- Shuts the magnets and steel ring of a flooded motor's rotor away from sandy water, and stops the rear bearing.
- Datum: rotor axis and the magnets' mid-plane; z toward the rear; mm.
- It goes on from the rear and is bonded over: a collar 57 across, z −14 to −8; magnets and their cage 57 across, z −8 to 6; a steel ring 52.9 across, ending at z 8; and a tube 49.95 across beyond.
- Rear bearing: 50 bore, with its inner ring 55 across and its front face at z 19.5. It passes up to 31 N through this part.
- Stator: 59.2 bore, with an alternating field. Leave at least 0.5 running gap.
- Up to 4,200 rpm; fourteen magnets of 1.8 g, centred 27.5 from the axis.
- Yearly need: 200.

The wall over the magnets turns in an alternating field, where metal would heat up from eddy currents. It must also be thin, so the cover is turned from laminate tube.

At 58.1 mm outside it keeps 0.55 mm from the stator. The 57.1 mm bore leaves a 0.5 mm wall and a 0.05 mm glue line. At 4,200 rpm each magnet pulls 0.0018 × 0.0275 × 440² = 9.6 N. If the cover carried all fourteen alone, its hoop stress would be 14 × 9.6 / (2π × 12 × 0.5) = 3.6 MPa.

Inside, the bore steps to 53.1 mm over the steel ring, whose end stops a 1.5 mm floor. Behind it a 54 mm hub runs to z 19.5 and meets the bearing's inner ring only. Its 50.05 mm bore gives about 11 mm of bond on the tube.

The outside of the cup and all three bores are cut in one chucking, so they run true together.

CAD program (build123d, mm):

```python
"""Rotor cover. A cup that is pushed over the magnets, full of epoxy, until it stops on the back ring. It is bonded to collar and tube, and its hub stops the rear bearing."""

from build123d import *

LEAD_IN, EDGE = 0.4, 0.3
BEARING_WIDTH = 7
BEARING_AT = 23
JOURNAL_D = 49.95
HUB_D, HUB_END = 54, BEARING_AT - BEARING_WIDTH / 2  # the shoulder for the rear bearing's inner ring
LAND_LENGTH = 6  # of the collar to which the cover is bonded
RING_LENGTH = 16
MAGNET_LENGTH = 12
MAGNET_BORE = 53
MAGNET_D = 57
CAGE_PLAY, GLUE_LINE = 0.2, 0.05
COVER_D, COVER_END_WALL, COVER_MOUTH = 58.1, 1.5, 0.15
COVER_START, COVER_STEP, COVER_BACK = -RING_LENGTH / 2 - LAND_LENGTH, MAGNET_LENGTH / 2 + CAGE_PLAY, RING_LENGTH / 2 + COVER_END_WALL
COVER_BORES = [d + 2 * GLUE_LINE for d in (MAGNET_D, MAGNET_BORE, JOURNAL_D)]

over_magnets, over_ring, over_tube = [d / 2 for d in COVER_BORES]
floor = RING_LENGTH / 2
with BuildPart() as cover:
    with BuildSketch(Plane.XZ):
        Polygon((over_magnets + COVER_MOUTH, COVER_START), (COVER_D / 2, COVER_START), (COVER_D / 2, COVER_BACK - LEAD_IN), (COVER_D / 2 - LEAD_IN, COVER_BACK), (HUB_D / 2, COVER_BACK),
                (HUB_D / 2, HUB_END - EDGE), (HUB_D / 2 - EDGE, HUB_END), (over_tube, HUB_END), (over_tube, floor + EDGE), (over_tube + EDGE, floor),
                (over_ring, floor), (over_ring, COVER_STEP), (over_magnets, COVER_STEP), (over_magnets, COVER_START + LEAD_IN), align=None)
    revolve(axis=Axis.Z)

result = cover.part
```
